A stepper motor with a 42.3 mm square face hangs in a pocket, its face level with the pocket's top, and lifts an engraver's spindle slide with up to 120 N either way. What is wanted is the piece that holds it there. On the motor's axis as datum, the motor has a 22 mm pilot, 2 mm high, and M3 threads on a 31 mm square. The pocket is 45 mm wide, and its rims have M3 threads 28 mm to each side, 15 mm in front and behind. An arm 28 mm wide, centred on the axis, comes down to 4 mm above the face. Covers stand 68 mm apart. Build rate: 300 a year.

The arm leaves only 4 mm over the motor, so the holder is a flat plate 3 mm thick with nothing standing up in the arm's way. The four motor screws are countersunk flush. The four rim screws lie 28 mm out, beyond the arm, and may have ordinary heads.

The plate is 67 x 44.3 mm: 0.5 mm clear of each cover, and just larger than the motor. A 22.3 mm hole centres the pilot.

With 120 N, half goes to each side over the 12.5 mm between motor and rim screws: 750 N mm. Without help from the motor's face, the plate carries this right across its middle, where the pilot's hole leaves 44.3 - 22.3 = 22 mm of the width. The stress there is 750 / (22 x 3²/6) = 23 MPa, so 5052 sheet is ample. It is laser-cut, the countersinks are made on a drill press, and it is anodised.

The model, in FreeCAD:

```python
"""Z motor plate."""

import FreeCAD as App
import Part
from FreeCAD import Vector

THIN = 1.5
CAR_W = 71
BODY_HALF = CAR_W / 2 - THIN
Z_MOTOR_S = 42.3
Z_MOTOR_PITCH = 31
Z_MOTOR_PILOT = 22
Z_PLATE_T = 3
Z_PLATE_SCREWS = [(x, y) for x in (-28, 28) for y in (-15, 15)]
CLEAR = {2: 2.4, 2.5: 2.9, 3: 3.4, 4: 4.5, 5: 5.5, 6: 6.6}
SIDES = (1, -1)


def window(u, v, width, height, radius, thickness):
    """A plate with rounded corners about (u, v), standing on z = 0."""
    box = Part.makeBox(width, height, thickness, Vector(u - width / 2, v - height / 2, 0))
    corners = [e for e in box.Edges if e.BoundBox.ZLength > thickness / 2]
    return box.makeFillet(radius, corners)


def drill(work, places, d, depth, sink=0):
    """Holes from each place down into the work; sink: the diameter of a 90 degree countersink or lead-in."""
    for place in places:
        work = work.cut(Part.makeCylinder(d / 2, depth, place - Vector(0, 0, depth)))
        if sink:
            height = (sink - d) / 2
            work = work.cut(Part.makeCone(d / 2, sink / 2, height, place - Vector(0, 0, height)))
    return work


Z_MOTOR_HOLES = [(a * Z_MOTOR_PITCH / 2, b * Z_MOTOR_PITCH / 2) for a in SIDES for b in SIDES]

plate = window(0, 0, 2 * BODY_HALF - 1, Z_MOTOR_S + 2, 2, Z_PLATE_T)
plate = drill(plate, [Vector(0, 0, Z_PLATE_T)], Z_MOTOR_PILOT + 0.3, Z_PLATE_T)  # NEMA 17
plate = drill(plate, [Vector(x, y, Z_PLATE_T) for x, y in Z_MOTOR_HOLES], CLEAR[3], Z_PLATE_T, sink=2.24 * 3)
plate = drill(plate, [Vector(x, y, Z_PLATE_T) for x, y in Z_PLATE_SCREWS], CLEAR[3], Z_PLATE_T)

result = plate
Part.show(result)
```
